The most heavily loaded loose gear of a small servo runs on a 1.2 mm steel pin, resting on another gear at z=0, its own underside. On one side, 7.2 mm away, an 8-tooth pinion (module 0.4, shift +0.33, tip 4.22 mm) at z=3.5 to 7.4 drives it at 28:8. On the other, 9.3 mm away, it drives a 21-tooth output wheel (module 0.6, shift −0.38, tip 12.8 mm), whose top is at z=3.5 and above which a 6.6 mm shaft continues, at 21:11; a fixed boss 3.4 mm across surrounds the pin from z=5.55 up, and the housing begins at z=7.55. At stall it passes on 0.204 N m, with 22.5° teeth; 100,000 are made a year.

At 0.204 N m the lower mesh carries 204 / 3.05 = 67 N, so its 11 teeth get module 0.6 and 3.5 mm of working face. The upper wheel has 28 teeth of module 0.4 and a 3.55 mm face. It passes over the output wheel with 0.35 mm between them.

Its 11.66 mm tip decides whether the layout works: 9.3 − 5.83 − 3.3 leaves just under 0.2 mm to the output shaft.

The fixed boss reaches down into the gear's height. A dish 6 mm wide and 2 mm deep makes room for it and leaves 0.15 mm of end play. The bore below is still 5.4 mm long, reamed to 1.22 mm.

PA6-GF30 is moulded with the parting on top of the wheel. Both sets of teeth lie in one half and stay concentric; the other half forms the dish. A 0.4 mm fillet rounds the dish's corner.

CAD program (CadQuery, mm):

```python
"""Third gear."""

import math
import cadquery as cq

INNER_R = 0.4
FLOAT = 0.15  # end play of the gears, so that the closed housing never clamps them
PRESSURE_ANGLE, BACKLASH = 22.5, 0.03  # least backlash of a pair, in mm; the profile shifts give the upper mesh 0.01 more
WHEEL_3 = (0.4, 28, -0.36, 11.66, 10.43, 0.5)
PINION_3 = (0.6, 11, -0.07, 7.56, 6.07, 0)
FACE_3, FACE_4 = 3.55, 3.5
LEVEL_GAP = FLOAT + 0.2  # between two levels of gears
BORE_D = 1.22
PIN_CHAMFER = 0.12
DISH_D, DISH_DEPTH = 6, 2


def polar(r, degrees):
    return r * math.cos(math.radians(degrees)), r * math.sin(math.radians(degrees))


def toothed(teeth, z):
    """The outline of a spur gear at height z. Inside the base circle the flanks are radial; one arc joins each to the next."""
    module, count, shift, tip_d, foot_d, turn = teeth
    angle, pitch = math.radians(PRESSURE_ANGLE), 360 / count
    base_r, foot_r, tip_r = module * count / 2 * math.cos(angle), foot_d / 2, tip_d / 2

    def roll(r):
        return math.acos(min(base_r / r, 1))

    def half_tooth(r):
        at_pitch = (math.pi / 2 + 2 * shift * math.tan(angle) - BACKLASH / 2 / module) / count
        return math.degrees(at_pitch + math.tan(angle) - angle - math.tan(roll(r)) + roll(r))

    half_gap = math.radians(pitch / 2 - half_tooth(foot_r))
    root_r = foot_r * (math.cos(roll(foot_r)) - math.sin(half_gap)) / math.cos(half_gap + roll(foot_r))
    radii = [foot_r + (tip_r - foot_r) * (k / 7) ** 1.5 for k in range(8)]
    outline = cq.Workplane("XY", origin=(0, 0, z))
    for k in range(count):
        middle = (k + turn) * pitch
        rising = [polar(r, middle - half_tooth(r)) for r in radii]
        falling = [polar(r, middle + half_tooth(r)) for r in reversed(radii)]
        outline = (
            outline.spline(rising)
            .threePointArc(polar(tip_r, middle), falling[0])
            .spline(falling)
            .threePointArc(polar(root_r, middle + pitch / 2), polar(foot_r, middle + pitch - half_tooth(foot_r)))
        )
    return outline.close()


# High on the centre pin, pinion downward; its wheel overlaps the output gear and is dished for the cover's boss
step = FACE_4 + LEVEL_GAP
height = step + FACE_3
gear = (
    toothed(PINION_3, 0)
    .extrude(step)
    .union(toothed(WHEEL_3, step).extrude(FACE_3))
    .faces(">Z")
    .workplane(origin=(0, 0, height))
    .hole(DISH_D, DISH_DEPTH)
    .edges(cq.selectors.NearestToPointSelector((0, 0, height - DISH_DEPTH)))
    .fillet(INNER_R)
    .faces(">Z")
    .workplane(origin=(0, 0, height))
    .hole(BORE_D)
    .faces("<Z")
    .edges(cq.selectors.NearestToPointSelector((0, 0, 0)))
    .chamfer(PIN_CHAMFER)
)

result = gear
```
